Left side of the fork that carries a robot's wrist, two a year. Datum: wrist axis; distances run back towards the forearm, heights up, mm.

- Wrist bearing at 0: 10 x 19 x 5, with a 1 mm flange on the inner side.
- Motor, Ø24.4, passing through at 65.9. It shifts 3 forward and 1 back to tension a belt to the wrist.
- The motor's carrier plate lies outside, with M3 screws at 44.9 and 84.9, height 0.
- Fork base: M4 threads at 181, heights ±18.
- Cross posts, M4: 133 at height 0; 47 at height -16.
- Cover, M3: 53 and 78 at height 24.
- Cable clip, M5: 117 at height -1.

The belt pulls with up to 220 N between motor and wrist, and its middle runs 14.2 outside the plate's outer face. A 0.7 kg cube hangs 165 ahead. Weight at this end costs the most. Nuts inside would be hard to hold beside the motors.

The belt's 220 N presses bearing and motor together along the plate, where a thin sheet is stiff. But the belt runs 15.7 mm outside the sheet's middle, so at the motor it also bends the sheet, with 220 x 15.7 = 3450 N mm. Above and below the slot 29.7 mm of width is left, with a section modulus of 29.7 x 3² / 6 = 44.6 mm³. Even if the sheet on one side of the motor took it all, that is 78 MPa, and 6061-T6 yields at 276. Posts and fork base hold it upright. 3 mm of 6061, laser cut and anodised, is therefore enough, and light at the arm's far end.

The bearing's seat is bored to a light press fit, and its flange bears on the inner face. The motor passes through a slot 24.6 mm wide with 4 mm of travel, so the slot's sides guide it straight while the belt is drawn taut.

Screws that come from outside and end here have threads in the plate: M3 for the motor's carrier and the cover, with six turns each, and M5 for the clip. That avoids nuts inside. Screws that go on into posts and base have 4.5 mm holes.

The outline is 38 mm wide round the wrist, rises to meet the cover and drops in a hollow curve behind it. A 24 mm hole near the base saves weight.

The model, in CadQuery:

```python
"""Near fork plate, the fork's left side. x runs forward from the elbow axis, with the wrist axis at x = 365; y is up, and z runs inward from the outer face."""

import math
import cadquery as cq

CLEAR = {3: 3.4, 4: 4.5, 5: 5.5, 6: 6.6}
M2006 = dict(d=24.4, gearbox=20, length=48, shaft=6, out=17, boss=9, ring=18, screw=3, holes=3, deep=6)
GT3 = dict(pitch=3, width=15, back=0.8, land=0.38, tooth=[(0.35, 1.14), (0.65, 0.94), (0.88, 0.55), (1.1, 0)], rim=1.2)  # 3MGT belt: may work at 300 N
BEARINGS = {"6802": (15, 24, 5), "6801": (12, 21, 5), "688": (8, 16, 5), "625": (5, 16, 5), "6806": (30, 42, 7), "6000": (10, 26, 8), "F6800": (10, 19, 5)}
SEAT_GRIP = 0.01
P_CLIP = dict(d=15, width=12, band=1.4, hole=5.3, reach=15.5, end=21.5, screw=5, top=3)
FORK_S = 178
FORK_BASE_T = 12
FORK_T = 3
FORK_BASE_SCREWS, FORK_POSTS = (-18, 18), [(232, 0), (318, -16)]
WRIST_S = 365
WRIST_TEETH = (16, 24)
WRIST_BELTS = (64, 84)
MOTOR_PLATE_SCREWS = (-19, 21)
BELT_SLOT = (-1, 3)
FORK_CLIP = ((248, -1), -90)
HOOD_SCREWS = [(287, 24), (312, 24)]


def polar(r, angle, centre=(0, 0)):
    return centre[0] + r * math.cos(math.radians(angle)), centre[1] + r * math.sin(math.radians(angle))


def band_outline(circles):
    """The outline of a band laid anticlockwise round circles (x, y, r); a negative r is a hollow corner."""
    pairs = list(zip(circles, circles[1:] + circles[:1]))
    normals = [math.degrees(math.atan2(b[1] - a[1], b[0] - a[0]) - math.acos((a[2] - b[2]) / math.dist(a[:2], b[:2]))) for a, b in pairs]
    outline = cq.Workplane("XY").moveTo(*polar(circles[0][2], normals[0], circles[0]))
    for (a, b), into, out in zip(pairs, normals, normals[1:] + normals[:1]):
        sweep = (out - into) % 360 if b[2] > 0 else -((into - out) % 360)
        outline = outline.lineTo(*polar(b[2], into, b))
        outline = outline.threePointArc(*[polar(b[2], into + sweep * f, b) for f in (0.5, 1)])
    return outline.close()


def seat_of(bearing):
    """Diameter and depth of a bearing's seat."""
    return BEARINGS[bearing][1] - SEAT_GRIP, BEARINGS[bearing][2]


def pitch_radius(band, teeth):
    """A chain's links are chords of the pitch circle; a belt lies along it."""
    return band["pitch"] / 2 / (math.sin(math.pi / teeth) if "roller" in band else math.pi / teeth)


def band_layout(band, wheels, count):
    """For a belt or chain of count pitches: the centre distance, the lean of its runs in degrees, and a run's length in pitches."""
    r1, r2 = [pitch_radius(band, n) for n in wheels]
    centres = count * band["pitch"] / 3
    for _ in range(30):
        lean = math.degrees(math.asin((r1 - r2) / centres))
        run = (count - wheels[0] * (0.5 + lean / 180) - wheels[1] * (0.5 - lean / 180)) / 2
        centres = run * band["pitch"] / math.cos(math.radians(lean))
    return centres, lean, run


WRIST_MOTOR_S = [WRIST_S - band_layout(GT3, WRIST_TEETH, n)[0] for n in WRIST_BELTS]
FORK_BASE_HOLES = [(FORK_S + FORK_BASE_T / 2, h) for h in FORK_BASE_SCREWS]
motor_s = WRIST_MOTOR_S[0]
motor_d = M2006["d"] + 0.2

result = (
    band_outline([(FORK_S + 4, -22, 4), (320, -16, 8), (WRIST_S, 0, 19), (314, 24, 6), (285, 24, 6), (245, 60, -38), (FORK_S + 4, 22, 4)])
    .extrude(FORK_T)
    .faces(">Z")
    .workplane(origin=(0, 0, 0))
    .pushPoints(FORK_BASE_HOLES + FORK_POSTS)
    .hole(CLEAR[4])
    .pushPoints([(WRIST_S, 0)])
    .hole(seat_of("F6800")[0])
    .pushPoints([(motor_s + sum(BELT_SLOT) / 2, 0)])
    .slot2D(motor_d + BELT_SLOT[1] - BELT_SLOT[0], motor_d)  # guides the motor as it shifts
    .cutThruAll()
    .pushPoints([(209, 0)])
    .hole(24)
    .pushPoints(HOOD_SCREWS + [(motor_s + s, 0) for s in MOTOR_PLATE_SCREWS])
    .hole(3)
    .pushPoints([FORK_CLIP[0]])
    .hole(P_CLIP["screw"])
)
```
